A final-drive shaft leaves the side of a robot's hull and carries a track sprocket. Design the housing that holds its bearings and keeps water out of the hull. 40 a year.

Datum: the hull's outer face, outward positive.

- Hull side: 3 mm sheet with an 84.4 hole. Behind it a gearbox has an 84 mm recess, 9 deep from the datum, and four M8 threads on a 108 circle.
- Bearings 35 × 72 × 17 sit at −6 to 11 and 29 to 46. A 45 × 72 × 8 lip seal follows outside them.
- The sprocket's hub begins at 58. The track's inner face is at radius 90.

The track pulls sideways on the shaft with up to 7,080 N, 85 from the datum. The drive wades through mud and water.

Everything here is round about one axis, so the housing is turned from thick 6061-T6 tube. Only the screw holes and the seal groove are milled.

The outer bearing sees 7,080 × 82.5 / 35 = 16.7 kN. Spread over 72 × 17 mm that is 13.6 MPa on the aluminium, behind a wall of 8.

A pilot of 84, 8 long, passes through the sheet and centres in the gearbox, so shaft and gearbox share one axis. The flange is 136 × 10. The pull makes 602 Nm at the flange, about 2.6 kN on the most loaded M8 screw.

Between the seats an 18 mm land with a 64 bore gives both bearings a shoulder. The outer seat runs on to the end at 56, so the lip seal shares its diameter; 2 mm remain to the hub.

A face groove 3.2 wide and 1.9 deep takes an O-ring outside the screws. That leaves the four screw holes open to the water, so a bonded seal 8.7 × 14 × 1 goes under each screw head.

The model, in CadQuery:

```python
"""Drive housing."""

from math import cos, radians, sin
import cadquery as cq

CLEAR = {3: 3.4, 4: 4.5, 5: 5.5, 6: 6.6, 8: 9, 10: 11, 12: 13.5}
tight = 0.015
drive_bearing = (35, 72, 17)  # 6207
drive_pilot_d, drive_pilot_l, drive_flange_d, drive_flange_t, drive_body_d, drive_body_l = 84, 8, 136, 10, 88, 56
drive_holes = [(54 * cos(radians(a)), 54 * sin(radians(a))) for a in (45, 135, 225, 315)]
drive_seats = (-6, 29)  # where the two bearings begin
drive_ring_d, drive_ring_groove = 124.5, (3.2, 1.9)  # face seal, outside the screws


def make_housing_blank():
    seat, w = drive_bearing[1] - tight, drive_bearing[2]
    return (
        cq.Workplane("XY")
        .circle(drive_flange_d / 2)
        .extrude(drive_flange_t)
        .faces(">Z").edges().chamfer(1)
        .faces("<Z").workplane()
        .circle(drive_pilot_d / 2)
        .extrude(drive_pilot_l)
        .faces(">Z").workplane()
        .circle(drive_body_d / 2)
        .extrude(drive_body_l - drive_flange_t)
        .faces(">Z").workplane()
        .hole(64)
        .faces("<Z").workplane()
        .hole(seat, drive_pilot_l + drive_seats[0] + w)
        .faces(">Z").workplane()
        .hole(seat, drive_body_l - drive_seats[1])
        .faces("<Z or >Z").edges().chamfer(1)
    )


width, depth = drive_ring_groove

result = (
    make_housing_blank()
    .copyWorkplane(cq.Workplane("XY"))
    .pushPoints(drive_holes)
    .circle(CLEAR[8] / 2)
    .cutBlind(drive_flange_t)
    .copyWorkplane(cq.Workplane("XY"))
    .circle((drive_ring_d + width) / 2)
    .circle((drive_ring_d - width) / 2)
    .cutBlind(depth)
)
```
